Join a stepper motor's shaft to a lead screw, and pass the screw's push into a thrust bearing so that it never reaches the motor's own bearings. Quantity: 800 a year, two per machine.

Datum: z = 0 is the bearing's outer face, z positive toward the screw. The bearing is 10 x 22 x 6 and lies at z −6 to 0. The motor's shaft, 5 mm, comes through it and ends at z 16. The screw's 5 mm journal starts at z 18; at z 28 the screw steps up to 8 mm, where its Tr8x2 thread starts at once, and pushes there with up to 215 N. Both shafts have flats 2 mm from the axis, on z 1 to 16 and z 18 to 27.

The torque is 0.2 N m. From z 4 upward, guide rollers pass close by and leave a radius of 5.8 mm; nothing may stick out. A nut comes as near as z 37.

Two equal shafts in line suit one reamed 5 mm bore right through a rigid sleeve, turned from brass C360.

The sleeve ends at z 28, where the screw's step bears on it. The push runs through the sleeve to a 12 mm flange at z 0 and into the bearing's inner ring. The thread's groove leaves only about half of the 26 mm² ring in touch, so the end face sees 215/13 = 17 MPa, still little for brass.

A 9.8 neck reaches 5.5 into the bearing but stays 0.1 clear all round. The bearing therefore takes thrust only and does not fight the motor's own bearings over the shaft's place.

Above the flange the body is 11 across, 0.3 inside the passing rollers. Its 3 mm wall takes M3 x 3 set screws at z 5 and 23, one on each flat. Seated on a flat, a screw ends 5 mm from the axis, below the surface.

CAD program (CadQuery, mm):

```python
"""Coupling. Its shoulder bears on the thrust bearing at z = 0."""

import cadquery as cq

THRUST_BEARING = (10, 22, 6)
SHAFT_D = 5
COUPLING_D, COUPLING_L, COUPLING_SET, COUPLING_FLANGE_D, COUPLING_FLANGE = 11, 28, 5, 12, 2
COUPLING_NECK_D, COUPLING_NECK = THRUST_BEARING[0] - 0.2, 5.5  # clear of the 6900's bore, which thus takes thrust only, from the flange
LEAD_IN = 0.4

COUPLING_SETS = (COUPLING_SET, COUPLING_L - COUPLING_SET)

r, neck = SHAFT_D / 2, COUPLING_NECK_D / 2
coupling = (
    cq.Workplane("XZ")
    .polyline([(r + 0.3, -COUPLING_NECK), (neck - LEAD_IN, -COUPLING_NECK), (neck, LEAD_IN - COUPLING_NECK), (neck, 0),
               (COUPLING_FLANGE_D / 2, 0), (COUPLING_FLANGE_D / 2, COUPLING_FLANGE), (COUPLING_D / 2, COUPLING_FLANGE),
               (COUPLING_D / 2, COUPLING_L), (r + 0.3, COUPLING_L), (r, COUPLING_L - 0.3), (r, 0.3 - COUPLING_NECK)])
    .close()
    .revolve(360, (0, 0, 0), (0, 1, 0))
)
set_holes = cq.Workplane("YZ").pushPoints([(0, z) for z in COUPLING_SETS]).circle(3 / 2).extrude(COUPLING_D / 2)

result = coupling.cut(set_holes)
```
